Fit a gearmotor's output shaft with a 12-tooth gear that drives a camera head's 60-tooth acetal wheel: module 0.8, 20° pressure angle, −0.4 profile shift, centres 28.8 mm apart. Heights count from the gearhead's face: the 4 mm shaft has a flat, 1.5 mm from its axis, from 3.5 mm to its tip at 13.5 mm; the wheel's teeth lie between 8 and 16 mm, and a fixed rib crosses at 18 mm. Torque reaches 0.35 N m in both directions, reversing every 15 s at worst, for years, and fitting must not push on the gearhead's shaft; 20,000 a year.

Twelve teeth would be undercut at standard proportions; about 0.3 of profile shift cures that, and 0.4 also balances the wheel's −0.4. I choose free-cutting brass, which runs well against acetal and takes a small thread.

Since no press force is allowed, the D-shaped bore has 0.03 mm of play and slides on, and an M2.5 set screw bears on the shaft's flat. The screw needs a hub. I put it below the teeth, 4.4 mm high, where the wheel leaves room. At 8.2 mm it is just smaller than the 8.24 mm root circle, so the hob can run out over it.

The teeth are 8.5 mm wide and overlap the wheel at both ends, so a small height error costs no contact. They extend beyond the shaft's tip and end at 16.4 mm, clear of the rib. The blank is turned, the bore broached, and the teeth hobbed on that bore so that they run true to it.

CAD program (CadQuery, mm):

```python
"""Pinion, hub down: z = 0 is the hub's lower end, 3.5 mm above the gearhead's face."""

from math import acos, cos, degrees, pi, radians, sin, sqrt, tan
import cadquery as cq

MODULE = 0.8
PINION_TEETH = 12
SHIFT = 0.4
PRESSURE_ANGLE = 20
PINION_BACKLASH = 0.08
PINION_W, PINION_PLAY, PINION_CHAMFER, PINION_HUB_D, PINION_HUB_H = 8.5, 0.03, 0.3, 8.2, 4.4  # slides onto the shaft
SET_SCREW_D = 2.5
SET_SCREW_H = 2.3
SHAFT_D = 4
SHAFT_FLAT = 1.5


def turned(point, angle):
    a = radians(angle)
    return (point[0] * cos(a) - point[1] * sin(a), point[0] * sin(a) + point[1] * cos(a))


def gear_outline(plane, teeth, shift, backlash):
    """Involute spur teeth, one of them on +x."""
    alpha, pitch_r = radians(PRESSURE_ANGLE), MODULE * teeth / 2
    base_r, tip_r, root_r = pitch_r * cos(alpha), pitch_r + MODULE * (1 + shift), pitch_r - MODULE * (1.25 - shift)
    half = (MODULE * (pi / 2 + 2 * shift * tan(alpha)) - backlash) / (2 * pitch_r) + tan(alpha) - alpha
    start_r = max(base_r, root_r + 0.2 * MODULE)
    radii = [start_r, (start_r + tip_r) / 2, tip_r]
    flank = [(r, degrees(half - tan(acos(base_r / r)) + acos(base_r / r))) for r in radii]
    foot = flank[0][1] + degrees(0.15 * MODULE / root_r)
    pitch = 360 / teeth
    outline = plane.moveTo(*turned((root_r, 0), -foot))
    for i in range(teeth):
        right = [turned((r, 0), i * pitch - a) for r, a in flank]
        left = [turned((r, 0), i * pitch + a) for r, a in flank]
        outline = (
            outline.lineTo(*right[0])
            .threePointArc(right[1], right[2])
            .threePointArc(turned((tip_r, 0), i * pitch), left[2])
            .threePointArc(left[1], left[0])
            .lineTo(*turned((root_r, 0), i * pitch + foot))
            .threePointArc(turned((root_r, 0), (i + 0.5) * pitch), turned((root_r, 0), (i + 1) * pitch - foot))
        )
    return outline.close()


tip_r, top = MODULE * (PINION_TEETH / 2 + 1 + SHIFT), PINION_HUB_H + PINION_W
bore_r, c = (SHAFT_D + PINION_PLAY) / 2, PINION_CHAMFER
flat_x = SHAFT_FLAT + PINION_PLAY / 2
flat_y = sqrt(bore_r**2 - flat_x**2)

hub = cq.Workplane("XY").circle(PINION_HUB_D / 2).extrude(PINION_HUB_H)
gear = gear_outline(
    cq.Workplane("XY", origin=(0, 0, PINION_HUB_H)), PINION_TEETH, SHIFT, PINION_BACKLASH
).extrude(PINION_W)
tip_chamfer = (
    cq.Workplane("XZ")
    .polyline([(tip_r - c, top), (tip_r + c, top - 2 * c), (tip_r + c, top)])
    .close()
    .revolve(360, (0, 0, 0), (0, 1, 0))
)
bore_chamfer = (
    cq.Workplane("XZ")
    .polyline([(0, 0), (bore_r + c, 0), (0, bore_r + c)])
    .close()
    .revolve(360, (0, 0, 0), (0, 1, 0))
)
bore = (
    cq.Workplane("XY")
    .moveTo(flat_x, flat_y)
    .threePointArc((-bore_r, 0), (flat_x, -flat_y))
    .close()
    .extrude(top)
)
set_screw = cq.Workplane("YZ").center(0, SET_SCREW_H).circle(SET_SCREW_D / 2).extrude(PINION_HUB_D)

result = hub.union(gear).cut(tip_chamfer).cut(bore_chamfer).cut(bore).cut(set_screw)
```
